Turn a motor's rotation into a tray's 3 mm orbit, and balance the tray.

Heights are from the motor's face. The shaft is 8 mm, ends at 25 mm with a 0.3 mm chamfer and has a flat 3.5 mm from its centre. The tray is driven through a 6002 bearing (15 bore, 9 wide) from 24 to 33 mm, fixed in a housing whose 42 mm boss ends at 19.5. Nuts below reach 4.5. Keep 2 mm from both. Bracket screws 57 mm from the axis need a screwdriver from above.

Rubber mounts pull the tray inward with 90 N, and shaft and frame give about 0.1 mm to that. The motor must take no end load from the tray. The moving mass is 0.8 kg empty and 1.8 kg full; at 1500 rpm no more than 25 N may stay unbalanced. 1,000 a year.

The pin stands 1.6 mm off the shaft's axis: 1.5 for the orbit and 0.1 for what the frame gives. It is 14.98 mm across, a slip fit in the bearing. A 21.5 mm collar ends 1.5 mm below the bearing, so the tray can settle without pushing on the motor.

At 1.5 mm the tray's unbalance runs from 1,200 to 2,700 g mm. A half-disc opposite the pin, 35.5 mm in radius and 11 thick, gives 2,040 g mm net. That leaves 21 N empty and 16 N full. With the shaft home on the bore's floor it lies between 6.5 and 17.5 mm, 2 mm clear on both sides, and well inside the bracket's screws.

Weight and pin in one piece of steel need no joint. It is turned about the pin, then the weight is milled and the bore reamed off centre. The bore is blind and 8 mm wide right down to a flat floor at 18.5 mm, so that the shaft's end sets the height. It is finished with a bottoming reamer, whose corners must be bevelled by less than the shaft's 0.3 mm. If a plain reamer left the last 0.5 mm at the drill's 7.8 mm, the chamfered shaft would stop 0.3 mm short of the floor, and the weight would stand 1.7 mm from the boss instead of 2. A cross hole through the 12 mm radius hub takes an M4 set screw onto the flat.

CAD program (CadQuery, mm):

```python
"""Eccentric. The origin lies on the pin's axis at the weight's underside, 6.5 mm above the motor's face.

MOTOR_Z, WEIGHT_Z and BEARING_Z are heights above the bench that the machine stands on.
"""

from math import asin, cos, sin
import cadquery as cq

THROW, LEAD_IN = 1.6, 0.5  # bracket, shaft and bearings give 0.1 to the mounts' pull, which leaves an orbit of 3
MOTOR_Z = 69
SHAFT_D = 8
SHAFT_LONG = 25
WEIGHT_Z, WEIGHT_T, WEIGHT_R, HUB_R, COLLAR_D = 75.5, 11, 35.5, 12, 21.5
BORE_DEEP = MOTOR_Z + SHAFT_LONG - WEIGHT_Z  # from the weight's underside to the shaft's end, which bears on the flat floor; full width all the way
JOURNAL_D = 14.98
END_FLOAT = 1.5
BEARING_W = 9
BEARING_Z = 93

lean = asin(HUB_R / WEIGHT_R)
touch = HUB_R * sin(lean), -HUB_R * cos(lean)
eccentric = (
    cq.Workplane("XY")
    .moveTo(WEIGHT_R, 0)
    .threePointArc((0, WEIGHT_R), (-WEIGHT_R, 0))
    .lineTo(-touch[0], touch[1])
    .threePointArc((0, -HUB_R), touch)
    .close()
    .extrude(WEIGHT_T)
    .union(cq.Workplane("XY").circle(COLLAR_D / 2).extrude(BEARING_Z - END_FLOAT - WEIGHT_Z))
    .union(cq.Workplane("XY").circle(JOURNAL_D / 2).extrude(BEARING_Z + BEARING_W - WEIGHT_Z))
    .faces(">Z")
    .edges()
    .chamfer(LEAD_IN)
)
eccentric = (
    eccentric.copyWorkplane(cq.Workplane(cq.Plane((0, THROW, 0), (1, 0, 0), (0, 0, -1))))
    .pushPoints([(0, 0)])
    .cskHole(SHAFT_D, SHAFT_D + 2 * LEAD_IN, 90, BORE_DEEP)
)
eccentric = (
    eccentric.copyWorkplane(cq.Workplane("XZ", origin=(0, -HUB_R, 0)))
    .pushPoints([(0, WEIGHT_T / 2)])
    .hole(4, HUB_R + THROW)
)

result = eccentric
```
